- Side arm of the U-shaped prop that holds up a folding chair's back. Two arms are joined by a dowel.
- Datum: prop pivot, on the arm's centre line. A 6 mm rivet shoulder passes through, with its head outside and a spacer washer inside.
- The rivet's grip needs 20 mm between the arm's faces.
- The dowel's centre is 428 mm from the pivot. It enters from the inner face with a 17.9 mm spigot, 15 mm long, glued in. A 1.4 x 30 mm brad is driven through the arm's front edge and the spigot.
- The arm swings flat against the back frame for storage, with free room to 600 mm from the pivot.
- Test load: 670 N thrust between dowel and pivot.
- Sun, showers and damp air.
- 40,000 a year, for left and right sides.

Thrust is small for a wooden arm, so the dowel joint sets the section. Beech 32 mm deep leaves 7 mm on each side of an 18 mm bore, and gives the 30 mm brad its full length. Even with the whole bore width taken out, 14 x 20 mm remains, and 670 N gives 2.4 MPa.

The bore is blind, 15.5 mm deep. That gives 0.5 mm for glue under the spigot and leaves 4.5 mm of wood outside. The pivot hole is a plain 6.5 mm, since the rivet's head bears on the outer face and no recess is needed. The rivet presses on the wood at 670 / (6 x 20) = 5.6 MPa.

The arm continues 40 mm past both centres, with arched ends and 2 mm eased edges. It is sawn from planed strip with the grain along it, and both holes are drilled from the inner face. Being symmetrical about its centre line, it fits either side.

The part in FreeCAD (millimetres):

```python
"""Prop arm."""

import FreeCAD as App
import Part
from FreeCAD import Vector

DEPTH, THICK = 32, 20
RAIL_EDGE_R = 2
END_R = 20
END_SET = 40  # from an end to the dowel or prop rivet
PROP_REACH = 428  # from the prop rivet to the dowel
SPIGOT_D = 18
SPIGOT_L = 15
GLUE_ROOM = 0.5
PIVOT_HOLE = 6.5


def rail_blank(start, end):
    """Strip along x with eased edges and arched ends; its inner face is z = 0, the wood lies below."""
    left, right = start + END_R, end - END_R
    outline = Part.Face(Part.Wire([
        Part.LineSegment(Vector(left, -END_R, 0), Vector(right, -END_R, 0)).toShape(),
        Part.Arc(Vector(right, -END_R, 0), Vector(end, 0, 0), Vector(right, END_R, 0)).toShape(),
        Part.LineSegment(Vector(right, END_R, 0), Vector(left, END_R, 0)).toShape(),
        Part.Arc(Vector(left, END_R, 0), Vector(start, 0, 0), Vector(left, -END_R, 0)).toShape(),
    ])).extrude(Vector(0, 0, -THICK))

    # the strip runs past both ends, the outline trims it to length
    strip = Part.makeBox(
        end - start + 2 * END_R, DEPTH, THICK, Vector(start - END_R, -DEPTH / 2, -THICK)
    )
    long_edges = [e for e in strip.Edges if e.BoundBox.XLength > end - start]
    return strip.makeFillet(RAIL_EDGE_R, long_edges).common(outline)


pivot_hole = Part.makeCylinder(PIVOT_HOLE / 2, THICK + 2, Vector(0, 0, -THICK - 1))
spigot_hole = Part.makeCylinder(
    SPIGOT_D / 2, SPIGOT_L + GLUE_ROOM, Vector(PROP_REACH, 0, 0), Vector(0, 0, -1)
)
arm = rail_blank(-END_SET, PROP_REACH + END_SET).cut(pivot_hole).cut(spigot_hole)

result = arm.removeSplitter()
Part.show(result)
```
